Top of a running robot's shin; 200 a year. Datum: knee axle, X forward, Z up, shin straight.

- Thigh: a 15 mm axle between cheeks 30.3 apart, on two flanged bushes 15 x 17 x 9, flange 1.
- Push rod: eye 12 thick and 24 across, on a pin 12 x 24, 40 from the axle and 35° ahead of upright. The rod runs up the thigh and must stay free from -15° to 120° of bend. It pushes or pulls with up to 26.3 kN.
- Shin: two halves start at z = -48. Their inner faces, 12 apart down to z = -132, clamp this piece with M6 screws at x = 12, z = -60, -80, -100 and -120. They pass on 360 N m.
- Stop: two faces on the thigh, 24.1 and 21 from the axle, with normals 146° and 58° up from forward. They must stop the knee at -17° and 122°.

Pivot, lever, stop and joint to the shin all sit within 190 mm, so I mill them as one piece of 7075.

The body is 28 wide, which leaves 0.15 of play at each bush flange. A 13 mm slot from z = -13 upward takes the rod and splits the top into two cheeks. Each holds 5.5 mm of the pin, which gives 26.3 kN / (2 x 5.5 x 12) = 199 MPa. Grooves for circlips lie just beyond the pin's ends.

Below z = -48 it narrows to a tongue 12 thick and about 31 deep. There 360 N m bend it with 187 MPa. The screw holes are 6.2, close round the M6 screws, so that these can bear as well as clamp; the outer ones then take about 5.4 kN.

The back is flat at x = -21 and the top slopes at 24.1 from the axle. These two faces meet the thigh's stop at 122° and -17°.

CAD program (CadQuery, mm):

```python
"""Knee fitting. The bare fork at the top of the shin: knee pivot, horn for the rod, and a tongue between the shin's halves."""

import math
import cadquery as cq

LEAD_IN = 0.4
KNEE_LEVER, KNEE_LEVER_ANGLE, KNEE_ROD_T, KNEE_PIN = 40, 35, 12, 12
CIRCLIPS, CIRCLIP_PLAY = {12: (12.5, 1, 1.7, 3.4), 8: (8.4, 0.8, 1.1, 2.4)}, 0.1  # DIN 472, by bore: groove, thickness, back, lug
KNEE_AXLE, KNEE_HALF, TONGUE_HALF = 15, 14, 6
SHIN_TOP = -48
FITTING_SIDE = [(-21, 14, 16), (27, 53, 12), (41, 22, 30), (31, -20, 60), (31, SHIN_TOP), (26, -130, 5), (-2, -130, 5), (-2, -66, 8), (-21, SHIN_TOP)]
TONGUE_SCREWS = [(12, -60 - 20 * k) for k in range(4)]
BUSH_WALL = 1


def polar(radius, angle):
    return radius * math.cos(math.radians(angle)), radius * math.sin(math.radians(angle))


def fitted_bore(point, d):
    """A bore across the fitting at (x, z), with a lead-in at each mouth."""
    r, mouth = d / 2, d / 2 + LEAD_IN
    return (
        cq.Workplane("XY", origin=(point[0], 0, point[1]))
        .polyline([
            (0, -KNEE_HALF), (mouth, -KNEE_HALF), (r, LEAD_IN - KNEE_HALF),
            (r, KNEE_HALF - LEAD_IN), (mouth, KNEE_HALF), (0, KNEE_HALF),
        ])
        .close()
        .revolve(360, (0, 0, 0), (0, 1, 0))
    )


def circlip_groove(point, way, d):
    """The DIN 472 groove in a rod pin's bore, just beyond the plane of the pin's end."""
    groove, thickness = CIRCLIPS[d][:2]
    width = thickness + CIRCLIP_PLAY
    middle = KNEE_PIN + CIRCLIP_PLAY + width / 2
    return (
        cq.Workplane("XZ", origin=(point[0], way * middle, point[1]))
        .circle(groove / 2)
        .extrude(width / 2, both=True)
    )


HORN = polar(KNEE_LEVER, 90 - KNEE_LEVER_ANGLE)

fitting = cq.Workplane("XZ").polyline([c[:2] for c in FITTING_SIDE]).close().extrude(KNEE_HALF, both=True)
for u, v, radius in (c for c in FITTING_SIDE if len(c) == 3):
    corner = cq.selectors.NearestToPointSelector((u, 0, v))
    fitting = fitting.edges("|Y").edges(corner).fillet(radius)

# tongue
for way in (1, -1):
    fitting = fitting.cut(
        cq.Workplane("XY")
        .box(90, KNEE_HALF - TONGUE_HALF, SHIN_TOP + 140)
        .translate((5, way * (KNEE_HALF + TONGUE_HALF) / 2, (SHIN_TOP - 140) / 2))
    )

# fork slot
fitting = fitting.cut(cq.Workplane("XY").box(100, KNEE_ROD_T + 1, 83).translate((10, 0, 28.5)))

# knee pivot and horn
fitting = fitting.cut(fitted_bore((0, 0), KNEE_AXLE + 2 * BUSH_WALL))
fitting = fitting.cut(fitted_bore(HORN, KNEE_PIN))
for way in (1, -1):
    fitting = fitting.cut(circlip_groove(HORN, way, KNEE_PIN))

# tongue screws
fitting = fitting.cut(
    cq.Workplane("XZ").pushPoints(TONGUE_SCREWS).circle(6.2 / 2).extrude(KNEE_HALF, both=True)
)

result = fitting
```
